This part joins an air cylinder to two swinging gripper fingers and holds both in a machine bracket. Distances run forward from its rear face.

- Cylinder: M12 x 1.25 nose enters 6 mm. A collar on its rod, 8 mm across flats, draws the plunger back; it lies from 14 to 22 mm when retracted.
- Plunger (the push rod): 9.98 mm round with two flats 7.7 mm apart, stroke 10 mm. Its full round lies from 17.5 to 46 mm when retracted. A flat wedge in front of it ends at 70 mm.
- Fingers: 7.92 mm wide, on 3 m6 pins 16 mm long, at 80 mm and 5 mm either side of the axis. Tails reach back to 64.5 mm and are fitted from the sides. Jaws begin at 84 mm.
- An O-ring, 13.94 x 2.62, wraps both tails at 67 mm.
- Bracket: 9 mm thick, 16 mm hole, front face at 59 mm. An M16 x 1.5 nut arrives from the rear.
- Loads: 200 N per pin; 2.8 N m tilting at the bracket.
- Fitters use 19 mm spanners. Oil mist. 200 a year.

The guide, the cylinder thread and the bracket pilot must share one axis, so I turn the part from 42CrMo4 bar and cut all three in one chucking. Slot, flats and pin holes are milled, and the part is blackened, which is enough in oil mist.

The tube is 14 mm, because the M16 nut must slide over it. That leaves a 1 mm wall at the M12 thread, which is one reason for alloy steel. Behind the guide the bore opens to 10.8 mm, so only the front length is reamed to 10 mm.

The head is 22 mm round with 19 mm flats for the spanner. An 8 mm slot runs right through it sideways, so the fingers slide in from each side. The cheeks are 4.5 mm thick. Each pin has 4 mm in each, so 100 N gives 8 MPa. The holes are a slip fit in the upper cheek and a press fit in the lower, so pressing does not close the fork. A 4 mm groove holds the O-ring.

The part in OpenSCAD (millimetres):

```openscad
// Body. Tube, mounting thread and slotted head in one; the origin is the middle of the rear face.

$fn = 96;
eps = 0.01;

EDGE = 0.3;  // broken edges and lead-ins
DRILL_POINT = 140;  // blind holes end in the drill's point
POINT_SLOPE = tan(90 - DRILL_POINT / 2);
NOSE_D = 12;
TUBE_D = 14;
TUBE_L = 44;
MOUNT_D = 16;
MOUNT_THREAD_L = 9;
RELIEF_D = 13.4;
RELIEF_W = 3;
PILOT_L = 3;
HEAD_D = 22;
HEAD_L = 24.5;
COLLAR_L = 6;
GROOVE_W = 4;
GROOVE_D = 15.6;
COLLAR_AF = 19;
CHEEK_AF = 17;
CHEEK_L = 13;
SLOT_W = 8;
SLOT_WALL = 1.5;  // the slot ends in a half round, this far short of the collar's rear face
PIVOT_BACK = 3.5;
PIVOT_Y = 5;
OIL_HOLE_D = 2;
NOSE_TAP_DEPTH = 8;  // takes the 6 mm of the cylinder's nose that its nut leaves free
TUBE_BORE_D = 10.8;
TUBE_BORE_DEPTH = 33;
TUBE_POINT = 118;  // the drill's point is the guide's lead-in
LEAD_SLOPE = tan(90 - TUBE_POINT / 2);
GUIDE_D = 10;  // reamed for the push rod, right into the slot
GUIDE_END = 63.6;
GUIDE_DRILL_D = 9.8;
GUIDE_RUNOUT = 0.6;
RELIEF_AT = TUBE_L + MOUNT_THREAD_L;
HEAD_AT = RELIEF_AT + RELIEF_W + PILOT_L;
GROOVE_AT = HEAD_AT + COLLAR_L;
BODY_L = HEAD_AT + HEAD_L;
PIVOT_AT = BODY_L - PIVOT_BACK;
SLOT_CENTRE = HEAD_AT + SLOT_WALL + SLOT_W / 2;
PIN_D = 3;
PIN_PRESS = 0.015;  // a pivot pin slips through the upper cheek and is tight in the lower one only
PIN_SLIP = 0.01;

tube = TUBE_D / 2;
mount = MOUNT_D / 2;
head = HEAD_D / 2;
groove_end = GROOVE_AT + GROOVE_W;
drilled = GUIDE_END + GUIDE_RUNOUT;

// A solid of revolution about the x axis, from corners given as [x, radius].
module turned(corners) {
    rotate([0, 90, 0])
        rotate_extrude()
            polygon([for (p = corners) [p[1], p[0]]]);
}

// A hole down from the origin with a 90 degree countersink.
module countersunk_hole(r, sink_r, depth) {
    translate([0, 0, -depth])
        cylinder(h = depth + eps, r = r);
    translate([0, 0, -sink_r])
        cylinder(h = sink_r + eps, r1 = 0, r2 = sink_r + eps);
}

module blank() {
    turned([
        [0, 0], [0, tube - EDGE / 2], [EDGE / 2, tube],
        [TUBE_L, tube], [TUBE_L + mount - tube, mount], [HEAD_AT, mount],
        [HEAD_AT, head - EDGE], [HEAD_AT + EDGE, head],
        [GROOVE_AT, head], [GROOVE_AT, GROOVE_D / 2],
        [groove_end, GROOVE_D / 2], [groove_end, head],
        [BODY_L - EDGE, head], [BODY_L, head - EDGE], [BODY_L, 0]
    ]);
}

// round-bottomed thread relief
module relief() {
    translate([RELIEF_AT + RELIEF_W / 2, 0, 0])
        rotate([0, 90, 0])
            rotate_extrude()
                translate([(RELIEF_D + RELIEF_W) / 2, 0])
                    circle(d = RELIEF_W);
}

// thread for the cylinder's nose, room for the rod collar, and the push rod's guide with its lead-in
module bore() {
    turned([
        [-eps, 0], [-eps, NOSE_D / 2],
        [NOSE_TAP_DEPTH, NOSE_D / 2], [NOSE_TAP_DEPTH, TUBE_BORE_D / 2],
        [TUBE_BORE_DEPTH, TUBE_BORE_D / 2],
        [TUBE_BORE_DEPTH + (TUBE_BORE_D - GUIDE_D) / 2 * LEAD_SLOPE, GUIDE_D / 2],
        [GUIDE_END, GUIDE_D / 2], [GUIDE_END, GUIDE_DRILL_D / 2],
        [drilled, GUIDE_DRILL_D / 2],
        [drilled + GUIDE_DRILL_D / 2 * POINT_SLOPE, 0]
    ]);
}

// spanner flats on the collar, lower flats on the cheeks
module flats() {
    for (side = [1, -1])
        rotate([90, 0, 0])
            linear_extrude(height = 2 * head, center = true)
                polygon([
                    [HEAD_AT - eps, side * (head + eps)],
                    [HEAD_AT - eps, side * COLLAR_AF / 2],
                    [BODY_L - CHEEK_L, side * COLLAR_AF / 2],
                    [BODY_L - CHEEK_L, side * CHEEK_AF / 2],
                    [BODY_L + eps, side * CHEEK_AF / 2],
                    [BODY_L + eps, side * (head + eps)]
                ]);
}

// slot for both fingers; its round end stays open behind the tails, and the wedge's flanks are greased there
module slot() {
    rotate([90, 0, 0])
        linear_extrude(height = 2 * HEAD_D, center = true)
            hull()
                for (x = [SLOT_CENTRE, BODY_L])
                    translate([x, 0])
                        circle(d = SLOT_W);
}

// pivot holes, a slip fit in the upper cheek and a press fit in the lower, and an oil hole between them
module cheek_holes() {
    for (y = [PIVOT_Y, -PIVOT_Y]) {
        translate([PIVOT_AT, y, CHEEK_AF / 2])
            countersunk_hole((PIN_D + PIN_SLIP) / 2, PIN_D / 2 + EDGE, CHEEK_AF / 2);
        translate([PIVOT_AT, y, -CHEEK_AF / 2 - eps])
            cylinder(h = CHEEK_AF / 2, d = PIN_D - PIN_PRESS);
    }
    translate([PIVOT_AT, 0, CHEEK_AF / 2])
        countersunk_hole(OIL_HOLE_D / 2, OIL_HOLE_D / 2 + EDGE, CHEEK_AF / 2);
}

difference() {
    blank();
    relief();
    bore();
    flats();
    slot();
    cheek_holes();
}
```
